- Last gear of a robot's camera tilt. It also carries the travel stop and the home mark.
- Datum: the shoulder of the 32 mm shaft that it turns, lengths outward, which is to the right as the cameras look. Angles hold with the cameras level.
- Shaft: a flat 1 deep, centred at 15, facing up, for a set screw.
- Pinion: 21 teeth, module 1.5, 20 degrees, at 0 to 10. Motor 20 rpm; the cameras should tilt at about 40 degrees/s.
- Frame, 4.5 behind the shoulder: a curved slot, radius 38, for a 6 mm stop pin. Its middle lies straight ahead of the shaft, and it stops the pin 93 degrees to either side.
- Hall sensor 1 mm behind the shoulder, at radius 28 straight below the shaft, for a magnet 4 x 3.
- Room: a tube of radius 68 whose vertical axis crosses the shaft's, 29 behind the shoulder.
- Load: 18 N m at peak, also against the stop.
- Greased, enclosed. 60 a year.

Forty degrees a second is 6.7 rpm, a third of the motor's speed, so the wheel needs 63 teeth. That makes it 97.5 across. Its outer corner lies 62.4 from the tube's axis, within the 68 available.

I turn and hob it from C45. At 18 N m the teeth carry 381 N over a width of 10. That bends their roots with 60 MPa, where C45 yields at some 300, and presses their flanks with 600 MPa, which plain C45 bears in short peaks, though not millions of times. So they stay unhardened. The ratio spares them little: in a full swing of 186 degrees the pinion makes only 1.55 turns, so each wheel tooth in use meets it once, and each pinion tooth meets the wheel once or twice.

A hub 46 across and 10 long stands on the outer side and puts an M6 set screw at 15, over the shaft's flat. The stop pin's hole goes right through the web at radius 38, so the pin is held over 10 mm against 474 N. It leaves 4.4 mm to the tooth roots. The magnet sits in a blind hole in the back face, at radius 28, just outside the hub's circle.

The model, in CadQuery:

```python
"""Tilt wheel. z = 0 lies on the shaft's shoulder and z runs outward; with the cameras level, +x points up and -y ahead."""

import math
import cadquery as cq

LEAD = 0.5  # lead-in chamfer
MAGNET, MAGNET_HOLE = (4, 3), 4.1  # the marks of the home sensors
BACKLASH = 0.05  # off each gear's teeth
LINK_D = 32
TILT_MODULE = 1.5
TILT_TEETH = (21, 63)
GEAR_W = 10
HUB_D, HUB_L, SCREW = 46, 10, 6  # hub diameter and length, set screw
STOP_PIN = (6, 18)
STOP_R = 38
TILT_MARK = 28


def gear_outline(module, teeth, backlash):
    """Involute teeth, 20 degrees, with a tooth on +x."""
    pitch, alpha = module * teeth / 2, math.radians(20)
    base, root, tip = pitch * math.cos(alpha), pitch - 1.25 * module, pitch + module - 0.01
    involute = lambda r: math.tan(math.acos(base / r)) - math.acos(base / r)
    half = lambda r: (math.pi * module / 2 - backlash) / (2 * pitch) + involute(pitch) - involute(r)
    low = max(base, root + 0.3 * module)
    flank = [(root, half(low) + 0.22 * module / root), *[(r, half(r)) for r in (low, (low + tip) / 2, tip)]]
    at = lambda r, a: (r * math.cos(a), r * math.sin(a))
    outline = cq.Workplane("XY")
    for k in range(teeth):
        a = 2 * math.pi * k / teeth
        up, down = [at(r, a - h) for r, h in flank], [at(r, a + h) for r, h in flank[::-1]]
        outline = outline.lineTo(*up[0]) if k else outline.moveTo(*up[0])
        outline = (
            outline.lineTo(*up[1])
            .threePointArc(up[2], up[3])
            .lineTo(*down[0])
            .threePointArc(down[1], down[2])
            .lineTo(*down[3])
        )
    return outline.close()


# Teeth from z = 0, and above them a hub
hub = cq.Workplane("XY", origin=(0, 0, GEAR_W)).circle(HUB_D / 2).extrude(HUB_L)
wheel = (
    gear_outline(TILT_MODULE, TILT_TEETH[1], BACKLASH)
    .extrude(GEAR_W)
    .union(hub)
    .edges(cq.selectors.NearestToPointSelector((0, 0, GEAR_W)))
    .fillet(0.6)
    .faces(">Z")
    .edges()
    .chamfer(LEAD)
)

# The bore, with a lead at both ends
reach = LINK_D / 2 + 1
wheel = (
    wheel.cut(cq.Workplane("XY").circle(LINK_D / 2).extrude(GEAR_W + HUB_L))
    .edges("%CIRCLE")
    .edges(cq.selectors.BoxSelector((-reach, -reach, -1), (reach, reach, GEAR_W + HUB_L + 1), boundingbox=True))
    .chamfer(0.3)
)

# The set screw, toward +x
screw_hole = cq.Workplane("YZ", origin=(0, 0, GEAR_W + HUB_L / 2)).circle(SCREW / 2).extrude(HUB_D / 2)

# A blind hole for the magnet, with the drill's point
magnet_hole = (
    cq.Workplane("XZ")
    .polyline([(0, 0), (MAGNET_HOLE / 2, 0), (MAGNET_HOLE / 2, MAGNET[1]), (0, MAGNET[1] + 0.3 * MAGNET_HOLE)])
    .close()
    .revolve(360, (0, 0), (0, 1))
    .translate((-TILT_MARK, 0, 0))
)

stop_hole = cq.Workplane("XY").center(0, -STOP_R).circle(STOP_PIN[0] / 2).extrude(GEAR_W)

result = wheel.cut(screw_hole).cut(magnet_hole).cut(stop_hole)
```
